A flat ribbon cable, 6.4 x 0.95 mm, leaves a 45 °C oven through a slot in its plastic cover. The slot is 13 x 5.5 mm with 1 mm corners, in a plate 2.5 mm thick, and it is that large because the cable's plug must pass through it first. The cable runs through the middle, its width along the slot.

We want a piece that shuts the slot against draughts and dust once the cable is through. It also has to hold the cable, so that a tug from above doesn't reach the circuit board below. Two are fitted per oven, one on each flat side of the cable, which makes 8,000 a year. They go in from above and come out again for service, without tools. Above the plate, insulation leaves a window 2 mm larger than the slot all round.

Since the plug is already on the cable, the seal has to close from both sides. EPDM stands 45 °C, and is soft enough to snap in by hand and to grip a ribbon without cutting it. It is moulded, parted on its flat face, and one shape serves both sides when turned half round.

A rim 1.5 mm wide and 1.5 mm high rests on the plate and stays 0.5 mm clear of the insulation. The body fills the slot through its 2.5 mm thickness. Below the plate a barb stands out 0.5 mm, then tapers over 1.5 mm to a nose 0.5 mm inside the slot's outline, which leads it in.

The flat face has a groove 6.4 mm wide and 0.3 mm deep. Two of them leave 0.6 mm for a 0.95 mm ribbon, so the rubber squeezes it and takes the tug.

CAD program (CadQuery, mm):

```python
"""Grommet half. Two snap into the cover's slot, one each side of the ribbon: they shut the slot, and grip the ribbon so that no pull reaches the sensor board."""

import cadquery as cq

COVER_T = 2.5
RIBBON_W = 6.4
RIBBON_T = 0.95
SLOT_L = 13
SLOT_W = 5.5
SLOT_R = 1
GROMMET_RIM = 1.5
GROMMET_TOP = 1.5
GROMMET_BARB = 0.5
GROMMET_NOSE = 1.5
GROMMET_GRIP = 0.35


def slot(grow):
    """The outline of the ribbon's slot in the oven cover."""
    return (
        cq.Sketch()
        .rect(SLOT_W + 2 * grow, SLOT_L + 2 * grow)
        .vertices()
        .fillet(SLOT_R + grow)
    )


rim = cq.Workplane("XY").placeSketch(slot(GROMMET_RIM)).extrude(GROMMET_TOP)
neck = cq.Workplane("XY").placeSketch(slot(0)).extrude(-COVER_T)
barb = (
    cq.Workplane("XY")
    .placeSketch(
        slot(GROMMET_BARB).moved(cq.Location(cq.Vector(0, 0, -COVER_T))),
        slot(-GROMMET_BARB).moved(cq.Location(cq.Vector(0, 0, -COVER_T - GROMMET_NOSE))),
    )
    .loft()
)

half = (
    rim.union(neck)
    .union(barb)
    .cut(cq.Workplane("XY").box(RIBBON_T - GROMMET_GRIP, RIBBON_W, 4 * COVER_T))
    .intersect(
        cq.Workplane("XY").box(SLOT_W, 2 * SLOT_L, 4 * COVER_T, centered=(False, True, True))
    )
)

result = half
```
